- Sits between the outer rings of two ball bearings on the impeller shaft of a small water jet.
- Bearings: 10 x 22 x 6 mm, pressed into one 22 mm bore.
- Between their inner rings the shaft has a collar, 13 mm in diameter and 11 mm long, which turns at 6,400 rpm.
- Shaft and bearings are built up first, then pushed into the bore together. The press bears on the outer ring of the bearing that goes in last.
- The bearings mustn't be forced against each other once in place.
- Dry in normal use; salt water if a seal fails.
- 2,000 a year.

When shaft and bearings go into the bore together, the press pushes on one outer ring only. Without something between the rings, the force would reach the far bearing through the balls. This tube passes it straight from ring to ring.

Its length is 11 mm, the same as the shaft's collar. A longer or shorter tube would let the two bearings load each other along the shaft, so the ends are faced to length after parting.

The outside is 21.9 mm, so it slides in the 22 mm bore and adds nothing to the press fit. The bore is 19 mm: that leaves a wall of 1.45 mm, bearing near the rim of each outer ring, and 3 mm all round the turning collar.

Stainless 316 won't rust beside the bearings if a seal leaks. Starting from tube, the lathe only skims, bores, parts and faces it.

The model, in CadQuery:

```python
"""Outer spacer."""

import cadquery as cq

BEARING_D = 22
BEARING_W = 6
BEARING_Z = (101, 118)
COLLAR_Z = (BEARING_Z[0] + BEARING_W, BEARING_Z[1])
OUTER_SPACER = (19, BEARING_D - 0.1, COLLAR_Z[1] - COLLAR_Z[0])


def tube(bore, diameter, length):
    return cq.Workplane("XY").circle(diameter / 2).circle(bore / 2).extrude(length)


result = tube(*OUTER_SPACER)
```
